- A fixed axle for a small track roller, held between two hanger plates.
- Datum: the axle's middle.
- Plates: 6 mm thick, inner faces at ±28 mm, each with a 13 mm hole for an M12 × 25 bolt with a 2.5 mm washer.
- Bearings: two 6204, 20 mm bore and 14 mm wide, from 8 to 22 mm each side of the middle. Their inner rings measure 28.6 mm outside.
- Loose spacer rings, 6 mm long and of 21 mm bore, fill the room between bearings and plates.
- The bearings are slid on by hand during assembly.
- Load: 2 kN radial, shared by the bearings.
- Mud, water and road salt.
- 1,200 a year.

The bolts must clamp plates, spacers, inner rings and axle into one stack. The axle is therefore 55.4 mm long, 0.6 mm less than the gap, so the plates seat on the spacers and not on its ends.

A collar 16 mm long sets the bearings apart. At 26 mm diameter it touches only their inner rings. The seats are 19.98 mm, so the rings slide on.

Each end has an M12 thread 24 mm deep. The tapping drills meet in the middle, which leaves a through bore of 10.2 mm. At each bearing's middle the bending is 1 kN × 13 mm = 13 N m. On a 20 mm section with a 12 mm thread in it, that is 19 MPa.

I turn it from C45 bar, for firm threads, and zinc plate it with the seats masked.

CAD program (build123d, mm):

```python
"""Roller axle."""

from build123d import *

TAP_DRILL = {8: 6.8, 10: 8.5, 12: 10.2}
HANGER_GAP = 56
BEARING_BORE = 20
AXLE_COLLAR_D, AXLE_COLLAR_L, AXLE_THREAD, AXLE_DRILLED, AXLE_PLAY = 26, 16, 24, 30, 0.02
ROLLER_AXLE_L = HANGER_GAP - 0.6
UP = (0, 0, 1)
DOWN = (0, 0, -1)


def place(x, y, z, way=UP, across=None):
    """The place whose own z points along way."""
    return Plane((x, y, z), x_dir=across, z_dir=way).location


def half_section(points):
    """Half the section of a round piece, from (radius, z) points, to revolve about z."""
    return Face(Wire.make_polygon([(r, 0, z) for r, z in points]))


length = ROLLER_AXLE_L

seat, collar, end = (BEARING_BORE - AXLE_PLAY) / 2, AXLE_COLLAR_L / 2, length / 2
upper = [(AXLE_COLLAR_D / 2, collar), (seat, collar), (seat, end - 1), (seat - 1, end), (0, end)]
with BuildPart() as axle:
    revolve(half_section([(r, -z) for r, z in upper[::-1]] + upper), Axis.Z)
    with Locations(place(0, 0, end), place(0, 0, -end, DOWN)):
        Hole(12 / 2, AXLE_THREAD)  # M12
        Hole(TAP_DRILL[12] / 2, AXLE_DRILLED)

result = axle.part
```
